Design one plate of a screen arm. Two such plates stand side by side, 58 mm apart on spacers, and each machine has two arms, so 240 plates a year.

Coordinates are distance out from the shell's front face, then height above the floor. The arm stands 17° off square to that face, so distances out run along the plate, and zero is level with the point where the pair's middle plane meets the face. At the top the plate bolts to the shell with M6 at 38 mm out, at heights 1523 and 1577. At the bottom it bolts to the cockpit with M6 at 305 mm behind the face, at heights 782 and 908. Behind the face, stay below 1300 mm, because the shell's lower edge and the screen clamps are there.

Each plate takes 150 N in any direction in its plane at the top. Sideways stiffness comes from the pair. It is in full view, and it moves with the rider, so weight matters.

A straight line between the two ends would run through the shell's lower edge. The plate therefore bows forward, down past the shell, and back to the cockpit. The bow reaches 196 mm out at its outer bolts, more than clearance alone asks.

It is a flat lattice in 4 mm S235: two chords with rungs between them, all 25 mm wide. A full plate of that outline would be much heavier for little gain. The worst load is 150 N square to the line from foot to top, which is 784 mm long. That is 118 N m, and with the lowest chords 107 mm apart each carries 1,100 N. Beside a 6.6 mm hole 74 mm² remain, so the stress is 15 MPa. Without diagonals the chords also bend: 75 N × 234 mm over 417 mm³ adds about 42 MPa.

Four more holes where rungs meet chords take spacers that tie the pair together. Laser cutting makes the whole shape in one step, without folds, and the same plate serves left and right. Then it is powder-coated.

CAD program (FreeCAD, mm):

```python
"""Front arm."""

import FreeCAD as App
import Part
from FreeCAD import Vector

CLEAR = {3: 3.4, 4: 4.5, 5: 5.5, 6: 6.6, 8: 9, 10: 11, 12: 13.5}
ARM_T = 4
ARM_BAR = 12.5
FRONT_ARM = [((38, 1577), (38, 1523)), ((196, 1343), (144, 1321)), ((90, 1033), (-12, 1088)), ((-305, 782), (-305, 908))]


def shape(points):
    """A polygon face, in XY."""
    return Part.Face(Part.makePolygon([Vector(*p, 0) for p in [*points, points[0]]]))


def holes(points, d):
    return [Part.makeCylinder(d / 2, ARM_T, Vector(*p, 0)) for p in points]


def skeleton(stations):
    """An arm's plate: two chords and their rungs."""
    outline = [outer for outer, _ in stations] + [inner for _, inner in reversed(stations)]
    plate = shape(outline).makeOffset2D(ARM_BAR).extrude(Vector(0, 0, ARM_T))
    cuts = []
    for (a, b), (c, d) in zip(stations, stations[1:]):
        bay = shape([a, b, d, c]).makeOffset2D(-ARM_BAR - 4, join=2).makeOffset2D(4)
        cuts.append(bay.extrude(Vector(0, 0, ARM_T)))
    cuts += holes([p for pair in stations for p in pair], CLEAR[6])
    return plate.cut(cuts)


result = skeleton(FRONT_ARM)
Part.show(result)
```
